Two of these lugs hold the rear eye of a small linear actuator on an aluminium floor sheet, 1,200 lugs a year. Taking the pin's axis as datum, the 2.66 mm sheet's upper face lies 33.3 mm below, and the sheet's underside must stay flat. Each lug carries 85 N as the actuator drives, and 188 N when a strong wrist strains against the stopped actuator, whose screw locks itself (15 N m on a 40 mm lever, shared by two lugs). Both loads act mostly along the floor and in both directions, through a plastic bush of 8 mm outside diameter with a 12 mm flange. The actuator's gearbox, 22 mm in radius, begins 14 mm ahead of the pin and is 24 mm long; it dips by up to 4 degrees as the actuator swings.

A push 33.3 mm above thin sheet tries to tear the lug up at one end: 188 N x 33.3 mm = 6.3 N m. The lug therefore runs on forward as a rib, 84 mm long in all, and the pull at its ends falls to about 75 N.

The rib is only 8 mm high at its root and 4 mm at its tip, so the dipping gearbox passes over it with more than 2 mm to spare. Round the pin the lug has a 10 mm radius, which leaves 6 mm of metal about the bush and backs its whole flange.

It is laser-cut from 4.76 mm 5052 aluminium, which welds to the floor. A 16 mm tab places it in a slot and ends 0.2 mm short of the underside. The 8 mm seat has a small lead-in on both faces, so one part serves either side. It is reamed in line with its partner after welding.

CAD program (OpenSCAD, mm):

```openscad
// Anchor lug.

$fn = 96;

SHEET_T = 2.66;
PLATE_T = 4.76;
TENON_PLAY = 0.2;  // of the tabs that locate welded plates in their slots
LEAD_IN = 0.4;  // chamfer at the mouths of seats
BASE_Z = 3;
LUG_HOLE = 8;
ANCHOR_Z = 39;
ANCHOR_R = 10;
ANCHOR_BACK = 18;
// the lugs run forward as ribs of the base
TOE_L = 66;
TOE_ROOT = 8;
TOE_TIP = 4;
TENON_L = 16;
TENON_X = -4;
FLOOR_Z = BASE_Z + SHEET_T;
EPS = 0.01;

low = FLOOR_Z - ANCHOR_Z;


// Hole through a plate of which either face may lie outward.
module lead_in_hole(d, lead_in = LEAD_IN) {
    translate([0, 0, -EPS])
        cylinder(h = PLATE_T + 2 * EPS, d = d);
    for (face = [[PLATE_T, 0], [0, 180]])
        translate([0, 0, face[0]])
            rotate([face[1], 0, 0])
                translate([0, 0, -lead_in])
                    cylinder(h = lead_in + EPS, r1 = d / 2, r2 = d / 2 + lead_in + EPS);
}

module profile() {
    lean = atan2(ANCHOR_BACK - ANCHOR_R, -low);
    steps = $fn / 2;
    nose = [for (i = [0 : steps])
        let (a = i * (180 - lean) / steps)
        ANCHOR_R * [cos(a), sin(a)]];
    polygon(concat(nose, [
        [-ANCHOR_BACK, low],
        [TOE_L, low],
        [TOE_L, low + TOE_TIP],
        [ANCHOR_R, low + TOE_ROOT]
    ]));

    tenon = SHEET_T - TENON_PLAY;
    translate([TENON_X - TENON_L / 2, low - tenon])
        square([TENON_L, tenon + EPS]);
}

difference() {
    linear_extrude(height = PLATE_T)
        profile();
    lead_in_hole(LUG_HOLE);
}
```
